Staff steer a pallet stacker by hand with a tiller, and this is its arm, 300 a year. Measure from the tilt axis with the arm upright. It swings 78° forward on a 16 mm pin, in bushes 18 outside and 15 long, between cheeks 92 apart. One stop slopes at 12° and meets it upright, the other is vertical and meets it when down; both lie 14 from the axis, are 9.5 wide and stand 17 to one side of the middle. The plate that carries stops and cheeks is 49.5 below the axis. A 600 N gas spring inside, with an eye 6 thick on an 8 mm pin, pushes at 160 up, 8 forward and 9 to the same side as the stops. Its lower end is held by a lug, in line with the stops, that reaches up to 31 from the axis inside the arm. An M12 switch must look down from 42 up at a cam of 26 radius round the axis, 20 to the other side. The handle's neck is 64 inside from front to back, starts 192 up and 10 forward, leans forward by 22°, and has M5 screws 25 and 95 along it. The grips sit 254 along it and may be pulled with 800 N. Two cables run through the inside.

Spring, cam, switch and cables all go inside, so the arm is a hollow box. Sand-casting it in A356 round one core makes that cavity in a single piece, and 300 a year justifies the pattern.

At the pivot it is 90 wide, 1 clear of each cheek. The side walls are 15 thick there, the length of the bushes. Front and rear walls are 6, and thicker only at the heel.

The neck fits over a round spigot, 63.6 outside, 50 inside and 112 long. An 800 N pull at the grips gives 203 Nm at its root, about 13 MPa. Its bore lets the cables out, and a fitter can see the spring's eye through it.

One flat heel, 14 from the axis and sloped at 12°, meets both stops: after 78° of tilt it stands vertical. Two cast bosses with coned ends leave 8 for the eye and guide it in. A cast ledge on one side wall holds the switch.

The heel's front edge is bevelled. Left square, it would swing 49.0 from the axis, only 0.5 clear of the plate below, and a sand casting can be 1 out; the bevel leaves 1.8.

Pressed down with 800 N at the grips, 440 from the axis, the arm would bear on the vertical stop with 8 kN through a 6 wall alone: 140 MPa, where A356 as cast yields at about 85. Pushed back as hard when upright, it would bear on the sloped stop, 32 from the axis, with 11 kN through a 6 rear wall: 185 MPa. So on the stops' side both walls are 12 thick at the heel, and the casting is hardened to T6. The stops then bear a little nearer the axis, with 9 and 12 kN, but that is 91 MPa in front and 103 behind against a yield of 165. The front wall thins to 6 level with the axis, which keeps it 4 clear of the spring's lug; the rear one thins to 6 by 30 up.

CAD program (CadQuery, mm):

```python
"""Tiller arm, sand-cast in A356 and hardened to T6."""

import math
import cadquery as cq

SIDES = (1, -1)
TILT_RANGE = 78
ARM_ROWS = [(-30, 45, -43, 37), (0, 45, -43, 38), (30, 45, -41, 38), (75, 43, -38, 35), (140, 42, -43, 30), (215, 42, -50, 26)]  # z, half width, y, y
ARM_WALL, ARM_ROOM_HALF, ARM_HEEL = 6, 30, 14
HEAD_AT, HEAD_LEAN = (0, -10, 192), 22
SPIGOT = (63.6, 50, 112)  # outside, bore, length
YOKE_SCREW_Z = (25, 95)
SPRING_X = -9
SPRING_HEAD = (-8, 160)
CAM_X = 20
SWITCH_SEAT = 42


def leaning(angle, at=(0, 0, 0)):
    """A level plane turned about the x axis."""
    a = math.radians(angle)
    return cq.Plane(origin=at, xDir=(1, 0, 0), normal=(0, -math.sin(a), math.cos(a)))


HEAD = leaning(HEAD_LEAN, HEAD_AT)


def slab(plane, low, high):
    """A large block between two heights over a plane."""
    return cq.Workplane(plane).workplane(offset=low).rect(120, 400).extrude(high - low)


def arm_section(z, half, front, rear, radius):
    """A rounded section whose front and rear rise 1.5 to the middle."""
    slope = math.atan2(1.5, half)
    t = radius * math.tan(math.pi / 4 - slope / 2)
    u, v = half - t * math.cos(slope), 1.5 - t * math.sin(slope)
    low, high = front + 1.5 + t, rear - 1.5 - t
    return (
        cq.Workplane("XY", origin=(0, 0, z))
        .moveTo(0, front)
        .lineTo(u, front + v)
        .tangentArcPoint((half, low), relative=False)
        .lineTo(half, high)
        .tangentArcPoint((u, rear - v), relative=False)
        .lineTo(0, rear)
        .lineTo(-u, rear - v)
        .tangentArcPoint((-half, high), relative=False)
        .lineTo(-half, low)
        .tangentArcPoint((-u, front + v), relative=False)
        .close()
        .val()
    )


def arm_body():
    body = cq.Workplane(obj=cq.Solid.makeLoft([arm_section(*row, 20) for row in ARM_ROWS]))
    body = body.intersect(slab(leaning(90 - TILT_RANGE), -ARM_HEEL, 400))
    body = body.intersect(slab(HEAD, -400, 0))
    body = body.intersect(slab(leaning(-50), -46, 400))  # bevels the heel's front edge, which swings over the plate below
    return body.union(cq.Workplane(HEAD).circle(SPIGOT[0] / 2).extrude(SPIGOT[2]))


def arm_room(prints=5):
    rows = [(z, ARM_ROOM_HALF + 3 * (z > 50), front + ARM_WALL, rear - ARM_WALL, 8 if z < 50 else 14) for z, _, front, rear in ARM_ROWS]
    room = cq.Workplane(obj=cq.Solid.makeLoft([arm_section(*row) for row in rows]))
    room = room.intersect(slab(HEAD, -400, -8))
    room = room.union(cq.Workplane(HEAD).workplane(offset=-10).circle(SPIGOT[1] / 2).extrude(SPIGOT[2] + 10 + prints))
    for s in SIDES:  # two coned bosses lead the gas spring's eye in and hold it sideways
        place = cq.Plane(origin=(SPRING_X + s * 4, *SPRING_HEAD), xDir=(s, 0, 0), normal=(0, 0, s))
        boss = (
            cq.Workplane(place)
            .polyline([(0, 0), (0, 6), (6, 9), (50, 9), (50, 0)])
            .close()
            .revolve(360, (0, 0), (1, 0))
        )
        room = room.cut(boss)
    seat = (
        cq.Workplane("XY", origin=(CAM_X + 9, 0, SWITCH_SEAT))
        .rect(42, 24)
        .extrude(10)
        .edges("|Z")
        .fillet(8)
    )
    room = room.cut(seat)
    for wall in ([(-50, -60), (-19, -60), (-37, 0), (-50, 0)], [(16, -60), (50, -60), (50, 30), (32, 30)]):  # front and rear are 12 thick where the heel meets its stops
        room = room.cut(cq.Workplane("YZ", origin=(-50, 0, 0)).polyline(wall).close().extrude(42))
    return room


arm = (
    arm_body()
    .cut(arm_room())
    .cut(cq.Workplane("YZ").circle(18 / 2).extrude(50, both=True))
    .cut(cq.Workplane("YZ").center(*SPRING_HEAD).circle(8 / 2).extrude(50, both=True))
    .cut(cq.Workplane("XY", origin=(CAM_X, 0, SWITCH_SEAT)).circle(12 / 2).extrude(10))
    .cut(
        cq.Workplane(HEAD)
        .transformed(rotate=(90, 0, 0))
        .pushPoints([(0, z) for z in YOKE_SCREW_Z])
        .circle(5 / 2)
        .extrude(40, both=True)
    )
)

result = arm
```
